Pump wheel of a pool robot. It draws water up through the filters and throws it out at the top, which also presses the robot against the wall.

Heights are measured from the motor's face, upward along the vertical shaft.

- Duty: 16 m³/h against 4 kPa.
- Motor: 2,800 rpm, counter-clockwise from above, 0.22 N m rated.
- Shaft: 8 mm, with one flat, 7 mm across, from 27.5 to its end at 46; M4 thread in the end.
- A fixed seal housing, 14 mm across at its tip, ends at 27.
- Duct: round, from 30.5 to 76.5, and 72.6 mm in diameter at 38.
- An outlet grille closes the duct's top.
- Fine sand and hair get through; chlorinated water, 5 to 35 °C.
- Replaceable from above with a screwdriver.
- 15,000 a year.

Much flow at little pressure calls for a propeller. The duty is 0.00444 m³/s × 4,000 Pa = 18 W, and the motor gives 0.22 × 293 = 64 W, so an efficiency of 28% is enough.

At 70 mm diameter the tips clear the duct by 1.3 mm, which lets sand pass. They move at 10.3 m/s while the water rises at 1.1 m/s, an angle of 6°. The blades stand at 10° there and steepen to about 35° at the hub, where they move slower.

Four blades, 2.2 mm thick, share about 15 N of thrust. Each bends at its root with some 7 MPa, which suits glass-filled polypropylene; it also takes up hardly any water.

Seen from above the blades do not overlap, so a two-part mould makes them, with its parting line climbing along each blade.

The hub is 14 mm across and grips 18 mm of the shaft by its flat. It starts at 28, 1 mm above the seal housing. One M4 screw through its top holds it, and comes out from above.

The part in CadQuery (millimetres):

```python
"""Impeller. From the motor's face along its shaft."""

import math
import cadquery as cq

WALL, DRAFT, EASE = 2.5, 1.0, 0.6  # EASE: the draft of ribs, bosses and bores
SHAFT_D = 8
SHAFT_FLAT = 7
PUMP_SHAFT = (46, 18.5, 1)
IMPELLER_D, IMPELLER_HUB, BLADES, BLADE_T, BLADE_Z = 70, (14, 18), 4, 2.2, 38
BLADE = [(4.5, 4, 3.5), (36, 14, 2.5)]  # radius, half chord and half rise at root and tip: about 16 m3/h against 4 kPa, for 0.14 N m


def lean(height, draft=DRAFT):
    return abs(height) * math.tan(math.radians(draft))


def cone(z, r1, r2, height):
    return cq.Workplane(obj=cq.Solid.makeCone(r1, r2, height, cq.Vector(0, 0, z), cq.Vector(0, 0, 1)))


def flatted(start, end, draft=0.0, play=0.0):
    """The hole for the flatted end of a motor's shaft."""
    r, flat = (SHAFT_D + play) / 2, SHAFT_FLAT - SHAFT_D / 2 + play / 2
    beyond = (
        cq.Workplane("XZ")
        .polyline([(flat, end), (flat + lean(end - start + 1, draft), start - 1), (9, start - 1), (9, end)])
        .close()
        .extrude(9, both=True)
    )
    return cone(start, r + lean(end - start, draft), r, end - start).cut(beyond)


def blade(below=0.0):
    """A twisted blade along +x, which lifts the water as it turns counter-clockwise; with below, the room so far under its middle, which widens downward."""
    wires = []
    for r, chord, rise in BLADE:
        t = BLADE_T / 2 * math.hypot(1, rise / chord)
        low, high, foot = (-below, 0, chord + lean(below, 4)) if below else (-t, t, chord)
        corners = [
            (-foot, BLADE_Z + rise + low),
            (foot, BLADE_Z - rise + low),
            (chord, BLADE_Z - rise + high),
            (-chord, BLADE_Z + rise + high),
        ]
        wires.append(cq.Wire.makePolygon([cq.Vector(r, y, z) for y, z in corners], close=True))
    return cq.Workplane(obj=cq.Solid.makeLoft(wires, True))


(d, grip), tip = IMPELLER_HUB, PUMP_SHAFT[0]
top = tip + WALL + 1.5

impeller = (
    cq.Workplane("XZ")
    .polyline([
        (0, tip - grip),
        (d / 2, tip - grip),
        (d / 2 - lean(grip + 4), top),
        (4.3, top),
        (4.2, tip + WALL),
        (0, tip + WALL),
    ])
    .close()
    .revolve(360, (0, 0, 0), (0, 1, 0))
    .faces(">Z")
    .edges(cq.selectors.RadiusNthSelector(-1))
    .fillet(0.4)
)

vane = blade().intersect(cq.Workplane("XY").circle(IMPELLER_D / 2).extrude(60))
# under the blades the hub's draft turns round
root = cone(tip - grip, d / 2 + 0.1, d / 2 + 0.1 + lean(grip), grip).intersect(blade(20))
for shape in (vane, root):
    for k in range(BLADES):
        impeller = impeller.union(shape.rotate((0, 0, 0), (0, 0, 1), k * 360 / BLADES))

# The shaft's hole, the chamfer at its mouth, and the screw's hole
impeller = (
    impeller
    .cut(flatted(tip - grip, tip, EASE, 0.02))
    .cut(cone(tip - grip, SHAFT_D / 2 + 0.7, SHAFT_D / 2, 0.7))
    .cut(cq.Workplane("XY", origin=(0, 0, tip)).circle(4.4 / 2).extrude(WALL))
)

result = impeller
```
